Under the deck of a cleanroom cart, a tray closes the frame while letting ceiling air through. It also holds two line connections. 300 are needed a year.

Origin: centre of the deck opening, x across, y along.

- Side rails: inner faces at x ±260, each with an 8 mm slot whose axis is 20 below the deck top.
- Cross rails: inner faces at y ±275. On the near one (y negative) a 2 mm bracket lies flat on the inner face at x -87, with an M5 screw head 20 below the deck top that must stay reachable.
- An M20 hose elbow passes the floor at (-140, 140), an M12 cable gland at (233, -40).
- Nothing may rise above the deck top. The elbow needs the floor about 38 below it.
- Load: the pull of the lines and a 1 kg tool laid down.
- It drops in from above between finished rails. The bracket is fitted after it, as its foot, above the deck, reaches 16 in from the rail and over the tray's near wall.

The load is small, so 1.2 mm DC01 sheet is enough once its edges are folded up. Laser cutting makes the many holes in the same step as the outline, and powder coating protects the steel.

The tray is 519 wide for a 520 opening. That leaves 0.5 each side to drop it in, and shims fill the gap at the screws. Along y it is 544 for 550, which leaves 3 mm at each end and room for the 2 mm bracket. The walls stand 36 high from a floor 38 below the deck, so they end 2 under the top.

Four 5.5 mm holes in the side walls, 18 above the floor, meet the slot axes at y ±180. A 14 mm hole in the near wall gives access to the bracket's screw.

The floor has a 19 x 21 grid of 6 mm holes at 20 pitch for the air, a 20.5 hole for the elbow and a 12.2 hole for the gland.

The part in build123d (millimetres):

```python
"""Upper tray. z = 0 is its underside, 38 below the deck top."""

from build123d import *

PROFILE = 40
CART_W = 600
DECK_Z = 890
HALF = PROFILE / 2
HIGH_Z = DECK_Z - HALF
CROSS_RAIL_L = CART_W - 2 * PROFILE
TRAY_D = 544
TRAY_T = 1.2
TRAY_PLAY = 0.5
UPPER_TRAY_W, UPPER_TRAY_H, UPPER_TRAY_Z = CROSS_RAIL_L - 2 * TRAY_PLAY, 36, DECK_Z - 38
UPPER_HOLE, UPPER_PITCH, UPPER_GRID = 6, 20, (19, 21)
TRAY_SCREW_Y = 180
TRAY_GLAND, GLAND_HOLE = (233, -40), 12.2  # M12, for the antenna's cable
OUTLET = (-140, 140)
OUTLET_THREAD = 20
REGULATOR_X = -101
STAY_X = REGULATOR_X + 14
UP = (0, 0, 1)
RIGHT = (1, 0, 0)
NEAR = (0, -1, 0)
SIDES = (-1, 1)


def along(at, way, x=None):
    """A place whose z axis points this way."""
    return Location(Plane(origin=at, x_dir=x, z_dir=way))


def beside(path, gap):
    """A path moved to its left."""
    points = [Vector(p) for p in path]
    normals = [Vector(UP).cross(b - a).normalized() for a, b in zip(points, points[1:])]
    return [p + (m + n) * (gap / (1 + m.dot(n))) for p, m, n in zip(points, normals[:1] + normals, normals + normals[-1:])]


def folded(path, t, plane, r=None):
    """Section of a sheet that lies left of the path, bent with an inside radius of one thickness, or r."""
    face, back, r = [Vector(p) for p in path], beside(path, t), r or t
    with BuildSketch(plane) as section:
        with BuildLine():
            Polyline(*face, *back[::-1], close=True)
        make_face()
        for k in range(1, len(face) - 1):
            turns_left = (face[k] - face[k - 1]).cross(face[k + 1] - face[k]).Z > 0
            for corner, outer in ((face[k], turns_left), (back[k], not turns_left)):
                fillet(section.vertices().sort_by_distance(corner)[0], r + t if outer else r)
    return section.sketch


def trough(width, height):
    return [(-width / 2, height), (-width / 2, 0), (width / 2, 0), (width / 2, height)]


with BuildPart() as tray:
    extrude(folded(trough(UPPER_TRAY_W, UPPER_TRAY_H), TRAY_T, Plane.XZ), TRAY_D / 2 - 2 * TRAY_T, both=True)
    extrude(folded(trough(TRAY_D, UPPER_TRAY_H), TRAY_T, Plane.YZ), UPPER_TRAY_W / 2 - 2 * TRAY_T, both=True)
    with Locations(*[along((0, s * TRAY_SCREW_Y, HIGH_Z - UPPER_TRAY_Z), RIGHT) for s in SIDES]):
        Hole(5.5 / 2)
    with Locations(along((STAY_X, -TRAY_D / 2, HIGH_Z - UPPER_TRAY_Z), NEAR)):
        Hole(14 / 2, 2 * TRAY_T)  # for the screw of the regulator's bracket
    with Locations(TRAY_GLAND):
        Hole(GLAND_HOLE / 2)
    with Locations(OUTLET):
        Hole(OUTLET_THREAD / 2 + 0.25)
    with GridLocations(UPPER_PITCH, UPPER_PITCH, *UPPER_GRID):
        Hole(UPPER_HOLE / 2, 2 * TRAY_T)

result = tray.part
```
